- Body of a pneumatic three-jaw gripper: cylinder, jaw guides and robot mount. 1,500 a year; 8 bar; dusty halls.
- Datum: z from the finger faces, angles from +x.
- Jaws at 30°, 150°, 270°: 10.64 wide, top z 13.1; ribs 2.45 thick at z 4, 7, 10; 15.5 over tips, 15° flanks. Travel 4 mm; 288 N on 70 mm fingers.
- Hook: arms 8 wide, z 2.3 to 13; stem 9.44, X-ring 9.25 × 1.78.
- Piston: 33.7, X-ring cord 2.62, stroke 4.77; hollow 15.5, stops at z 21.3.
- Cover: seats at z 30.7, spigot 33.92 × 3.6; M3 at radius 21.7, 330° ± 43.5, 75.5, 103, 158.
- Adapter: M4 at radius 22.5, 90°/210°/330°, or M3 from below; 3 mm dowels at radius 23, 60°/240°.
- Front plate: 32.5 disc, flats 10.4 toward jaws; inner face z 2, M2 at radius 12.5, 90°/210°/330°.
- Air: M5 at 315°/345°; cover ports at radius 20.2, 307.5°/352.5°.
- 4 mm switches: radius 21.8, 109°/191°.
- M3 pairs 14.5 apart above jaws; M3 purge port.

Steel jaws slide directly in this body, so I take 7075-T6, turned and milled from a slug, then hard anodised. The guide grooves run out through the side, where disc cutters can finish them. They leave 0.03 mm a face, of which the coating takes half.

The bore is 34 mm. The switch slots leave at least 2.3 mm of wall beside it, and the floor over the jaws is 2.9 mm. A 15 mm collar rises from that floor to z 21.3. It gives the stem 8 mm of bearing with a seal groove at its middle, fits inside the hollow piston and serves as its stop.

Upright 2.4 mm drillings join each side port to its cover port and open into the bore through scallops. The upper one opens in a shallow ring with ramped edges, so the piston seal passes it uncut. The purge port stands square to its flat; a slanted 1.6 mm drilling goes on from it under the cylinder to the hook chamber.

The model, in CadQuery:

```python
"""Housing."""

import math
import cadquery as cq

JAW_ANGLES = (270, 30, 150)
FLAT_ANGLES = (330, 90, 210)
PORT_FLAT, PURGE_FLAT = FLAT_ANGLES[:2]
JAW_STROKE = 4
RAMP = 40  # from the centre line
PISTON_STROKE = JAW_STROKE / math.tan(math.radians(RAMP))
BODY_D, BARREL_D = 65, 50.5
BLOCK_FLAT, BELT_FLAT = 24, 27  # from the centre line
Z_BASE, Z_BELT, Z_SHOULDER, Z_DECK = 1, 12, 18.2, 30.7
EDGE, BELT_EDGE, BARREL_ROOT = 0.2, 0.4, 0.5
BEVEL_H, BEVEL_ANGLE = 2.4, 30  # along the lower edge of each flat
BEVEL_W = BEVEL_H * math.tan(math.radians(BEVEL_ANGLE))
BRACKET_PITCH, Z_BRACKET = 14.5, 15.4  # two M3 over each jaw, for a sensor bracket or dust cover
BRACKET_SINK = 3.6
BRACKET_THREAD, BRACKET_DEPTH = 4.5, 6
BRACKET_FACE = math.sqrt((BODY_D / 2) ** 2 - (BRACKET_PITCH / 2) ** 2)
M2, M3, M4, M5 = (2, 0.4, 1.6), (3, 0.5, 2.5), (4, 0.7, 3.3), (5, 0.8, 4.2)
DRILL_POINT = 140
MOUNT_R = 22.5
MOUNT_THREAD = 8
HEAD_ROOM = 6.4  # takes an ISO 4762 M3 head
DOWEL_R = 23
DOWEL_D = 3
DOWEL_ANGLES = (PORT_FLAT - 90, PORT_FLAT + 90)
DOWEL_DEPTH, DOWEL_DRILL, DOWEL_DRILL_DEPTH = 3.5, 2.8, 4.5  # in the housing
SENSOR_ANGLES = (JAW_ANGLES[2] - 41, JAW_ANGLES[2] + 41)
SENSOR_R = 21.8
SENSOR_D = 4.2
SENSOR_NECK = 3  # of the C-slot along the barrel
LEAD_IN = 0.3
HUB_ROOM_H = 0.9
SCREW_R = 21.7
SCREW_ANGLES = tuple(PORT_FLAT + side * a for a in (43.5, 75.5, 103, 158) for side in (1, -1))
SCREW_THREAD, SCREW_DEPTH = 5.5, 7
BORE_D = 34
BORE_LEAD = 1
LEAD_ANGLE = 20
Z_FLOOR, COLLAR_D = 16.2, 15
STEM_HOLE = 9.5
STEM_GROOVE_D = 12.45
STEM_GROOVE_W = 2.2
PISTON_HUB_T = 5.5
Z_HUB = Z_DECK + HUB_ROOM_H
Z_SEAT = Z_HUB - PISTON_HUB_T
Z_COLLAR = Z_SEAT - PISTON_STROKE
PORT_A, PORT_B = PORT_FLAT + 15, PORT_FLAT - 15
DIRECT_A, DIRECT_B = PORT_FLAT + 22.5, PORT_FLAT - 22.5
Z_PORT, PORT_SEAT, PORT_SPOT = 24, 24.6, 9.5  # M5 ports as ISO 16030
PORT_THREAD, PORT_DEPTH = 4.5, 5.7
DIRECT_R = 20.2
RISER_D = 2.4  # an upright drilling under each direct port crosses its side port
FEED_D, FEED_R, FEED_H, Z_FEED = 9, 15.2, 1.2, 26.2  # scallops from the risers into the bore
RISERS = ((DIRECT_A, Z_PORT - 1), (DIRECT_B, Z_FLOOR))
FEEDS = ((DIRECT_A + 5, Z_FEED), (DIRECT_B, Z_FLOOR))
BYPASS_DEPTH, BYPASS_RAMP = 0.35, 0.6  # feed A opens in this ring, so that the piston seal goes in past its edges
PURGE_OFFSET = -4.2
Z_PURGE = 15.1
PURGE_THREAD, PURGE_DEPTH = 4.5, 6
PURGE_BORE, PURGE_SLANT, PURGE_LENGTH = 1.6, 9, 19  # drilled through the port's core, it dips under the cylinder into the wedge chamber
SLOT_W, Z_CEILING = 10.7, 13.3
GROOVES_W, GROOVE_MOUTH, GROOVE_CORNER, RIB_FLANK = 16, 2.5, 0.4, 15
Z_RIB, RIB_PITCH = 4, 3
RIB_HEIGHTS = tuple(Z_RIB + k * RIB_PITCH for k in range(3))
GUIDE_PLAY = 0.03  # on each face, before the anodising takes 0.015 of it
JAW_NOSE = 5.5
CHAMBER_D = 20
Z_STEM_SEAL = (Z_CEILING + Z_COLLAR) / 2
PLATE_D = 32.5
PLATE_FLAT = 10.4
PLATE_CORNER = 4
PLATE_SEAT, PLATE_ROOM = 1, 0.15
PLATE_SCREW_R = 12.5
PLATE_THREAD, PLATE_DEPTH = 4.5, 5.5
FAR = 50


def tan(angle):
    return math.tan(math.radians(angle))


def polar(r, angle, side=0):
    """The point r out along a direction, and side to the left of it."""
    c, s = math.cos(math.radians(angle)), math.sin(math.radians(angle))
    return r * c - side * s, r * s + side * c


def around(r, angles, z=0):
    """Places on a circle, each with its x pointing outward."""
    return [cq.Location((*polar(r, a), z), (0, 0, 1), a) for a in angles]


def wall(r, angle, z, side=0):
    """A plane that faces outward, with its y upright."""
    return cq.Plane((*polar(r, angle, side), z), (*polar(0, angle, 1), 0), (*polar(1, angle), 0))


def placed(tool, places):
    """Copies of a tool, one at each place."""
    return cq.Compound.makeCompound([tool.val().moved(place) for place in places])


def cylinder(d, height):
    """A cylinder from z = 0, downward if the height is negative."""
    return cq.Workplane("XY").circle(d / 2).extrude(height)


def drilled(d, depth):
    """A blind hole with the drill's point, down from z = 0."""
    return (
        cq.Workplane("XZ")
        .polyline([(0, 0), (0, -depth - d / 2 / tan(DRILL_POINT / 2)), (d / 2, -depth), (d / 2, 0)])
        .close()
        .revolve(360, (0, 0, 0), (0, 1, 0))
    )


def tapped(thread, length, depth):
    """A blind tapped hole, down from z = 0."""
    return drilled(thread[2], depth).union(cylinder(thread[0], -length))


def three_sided(d, flat, angles):
    """A disc with three flats."""
    return (
        cq.Sketch()
        .circle(d / 2)
        .push(around(flat + FAR / 2, angles))
        .rect(FAR, 2 * FAR, mode="s")
        .reset()
    )


def notches(r, angles, width, low, high):
    """U-shaped notches that are open to the rim."""
    notch = cq.Workplane("XY").center(FAR / 2, 0).slot2D(FAR + width, width).extrude(high - low)
    return placed(notch, around(r, angles, low))


def purge_mouth():
    """The seat of the purge port, on the belt's flat."""
    return wall(BELT_FLAT, PURGE_FLAT, Z_PURGE, PURGE_OFFSET).location


def purge_drilling():
    """A place at the mouth, square to the slanted drilling, which crosses the port's axis halfway along its thread."""
    return purge_mouth() * cq.Location((0, PURGE_THREAD / 2 * tan(PURGE_SLANT), 0), (1, 0, 0), -PURGE_SLANT)


def rib_half(y, play=GUIDE_PLAY):
    """Half the thickness of a rib, y from the jaw's middle; without play, of its groove."""
    return GROOVE_MOUTH / 2 - (y - SLOT_W / 2) * tan(RIB_FLANK) - play / math.cos(math.radians(RIB_FLANK))


def rib_points(root, tip, play):
    """One side of the three ribs or grooves, from below."""
    return [(y, z + way * rib_half(y, play)) for z in RIB_HEIGHTS for y, way in ((root, -1), (tip, -1), (tip, 1), (root, 1))]


def both_sides(points):
    return points + [(-y, z) for y, z in reversed(points)]


def guide_section():
    side = [(SLOT_W / 2, 0), *rib_points(SLOT_W / 2, GROOVES_W / 2, 0), (SLOT_W / 2, Z_CEILING)]
    points = both_sides(side)
    return cq.Sketch().polygon(points + points[:1]).vertices("<X or >X").fillet(GROOVE_CORNER).reset()


def plate_outline(room=0):
    outline = three_sided(PLATE_D + 2 * room, PLATE_FLAT + room, JAW_ANGLES)
    return outline.vertices().fillet(PLATE_CORNER + room).reset()


# Belt, guide block and barrel
housing = (
    cq.Workplane("XY", origin=(0, 0, Z_BELT))
    .placeSketch(three_sided(BODY_D, BELT_FLAT, FLAT_ANGLES))
    .extrude(Z_SHOULDER - Z_BELT)
    .faces(">Z").edges().chamfer(BELT_EDGE)
)
housing = housing.union(
    cq.Workplane("XY", origin=(0, 0, Z_BASE))
    .placeSketch(three_sided(BODY_D, BLOCK_FLAT, FLAT_ANGLES))
    .extrude(Z_BELT - Z_BASE)
)
for a in FLAT_ANGLES:
    housing = housing.cut(
        cq.Workplane(wall(0, a - 90, 0))
        .polyline([(BLOCK_FLAT - BEVEL_W, Z_BASE), (BLOCK_FLAT, Z_BASE), (BLOCK_FLAT, Z_BASE + BEVEL_H)])
        .close()
        .extrude(FAR, both=True)
    )
housing = (
    housing.union(cylinder(BARREL_D, Z_DECK - Z_SHOULDER).translate((0, 0, Z_SHOULDER)))
    .edges(cq.selectors.NearestToPointSelector((0, 0, Z_SHOULDER))).fillet(BARREL_ROOT)
    .faces(">Z").edges().chamfer(EDGE)
)
housing = housing.cut(
    cq.Workplane("XZ")
    .pushPoints([(BODY_D / 2, Z_BASE)])
    .polygon(4, 2 * BELT_EDGE)
    .revolve(360, (0, 0, 0), (0, 1, 0))
)

# Wedge chamber, stem bearing with its seal groove, collar, and the bore with its bypass ring
bore, hole, groove, collar = BORE_D / 2, STEM_HOLE / 2, STEM_GROOVE_D / 2, COLLAR_D / 2
low, high = Z_STEM_SEAL - STEM_GROOVE_W / 2, Z_STEM_SEAL + STEM_GROOVE_W / 2
housing = housing.cut(
    cq.Workplane("XZ")
    .polyline([
        (0, Z_BASE), (CHAMBER_D / 2, Z_BASE), (CHAMBER_D / 2, Z_CEILING), (hole + LEAD_IN, Z_CEILING), (hole, Z_CEILING + LEAD_IN),
        (hole, low), (groove, low), (groove, high), (hole, high), (hole, Z_COLLAR - LEAD_IN), (hole + LEAD_IN, Z_COLLAR),
        (collar, Z_COLLAR), (collar, Z_FLOOR), (bore, Z_FLOOR),
        (bore, Z_FEED - BYPASS_RAMP), (bore + BYPASS_DEPTH, Z_FEED), (bore + BYPASS_DEPTH, Z_FEED + FEED_H), (bore, Z_FEED + FEED_H + BYPASS_RAMP),
        (bore, Z_DECK - BORE_LEAD), (bore + BORE_LEAD * tan(LEAD_ANGLE), Z_DECK), (0, Z_DECK),
    ])
    .close()
    .revolve(360, (0, 0, 0), (0, 1, 0))
)

# Jaw guides
for a in JAW_ANGLES:
    housing = housing.cut(cq.Workplane(wall(JAW_NOSE - 1, a, 0)).placeSketch(guide_section()).extrude(FAR))

# Seat and screw holes of the front plate
housing = housing.cut(
    cq.Workplane("XY", origin=(0, 0, Z_BASE)).placeSketch(plate_outline(PLATE_ROOM)).extrude(PLATE_SEAT)
)
upward = cq.Location((0, 0, 0), (1, 0, 0), 180)
housing = housing.cut(placed(
    tapped(M2, PLATE_THREAD, PLATE_DEPTH),
    [place * upward for place in around(PLATE_SCREW_R, FLAT_ANGLES, Z_BASE + PLATE_SEAT)],
))

# Mounting holes and the cut-outs for their screw heads
housing = housing.cut(notches(MOUNT_R, FLAT_ANGLES, HEAD_ROOM, Z_BASE, Z_BELT))
housing = housing.cut(placed(tapped(M4, MOUNT_THREAD, Z_DECK - Z_BELT + 1), around(MOUNT_R, FLAT_ANGLES, Z_DECK)))
dowel_hole = drilled(DOWEL_DRILL, DOWEL_DRILL_DEPTH).union(cylinder(DOWEL_D, -DOWEL_DEPTH))
housing = housing.cut(placed(dowel_hole, around(DOWEL_R, DOWEL_ANGLES, Z_DECK)))
housing = housing.cut(placed(tapped(M3, SCREW_THREAD, SCREW_DEPTH), around(SCREW_R, SCREW_ANGLES, Z_DECK)))

# Sensor slots: open through block and belt, C-shaped along the barrel
housing = housing.cut(notches(SENSOR_R, SENSOR_ANGLES, SENSOR_D, Z_BASE, Z_SHOULDER + BARREL_ROOT))
housing = housing.cut(placed(cylinder(SENSOR_D, Z_DECK - Z_SHOULDER), around(SENSOR_R, SENSOR_ANGLES, Z_SHOULDER)))
housing = housing.cut(notches(SENSOR_R, SENSOR_ANGLES, SENSOR_NECK, Z_SHOULDER, Z_DECK))

# Bracket holes
bracket_hole = tapped(M3, BRACKET_THREAD, BRACKET_DEPTH).union(
    cq.Workplane(obj=cq.Solid.makeCone(0, BRACKET_SINK, BRACKET_SINK, cq.Vector(0, 0, -BRACKET_SINK / 2)))
)
for a in JAW_ANGLES:
    housing = housing.cut(placed(
        bracket_hole,
        [wall(BRACKET_FACE, a, Z_BRACKET, side * BRACKET_PITCH / 2).location for side in (1, -1)],
    ))

# Side ports with their spot faces
port = cylinder(PORT_SPOT, 1).union(cylinder(M5[0], -PORT_THREAD)).union(cylinder(M5[2], -PORT_DEPTH))
housing = housing.cut(placed(port, [wall(PORT_SEAT, a, Z_PORT).location for a in (PORT_A, PORT_B)]))

# Risers, the feeds over and under the piston, and the purge port
for a, bottom in RISERS:
    housing = housing.cut(placed(drilled(RISER_D, Z_DECK - bottom), around(DIRECT_R, [a], Z_DECK)))
for a, z in FEEDS:
    housing = housing.cut(placed(cylinder(FEED_D, FEED_H), around(FEED_R, [a], z)))
housing = housing.cut(placed(tapped(M3, PURGE_THREAD, PURGE_DEPTH), [purge_mouth()]))
housing = housing.cut(placed(drilled(PURGE_BORE, PURGE_LENGTH), [purge_drilling()]))

result = housing
```
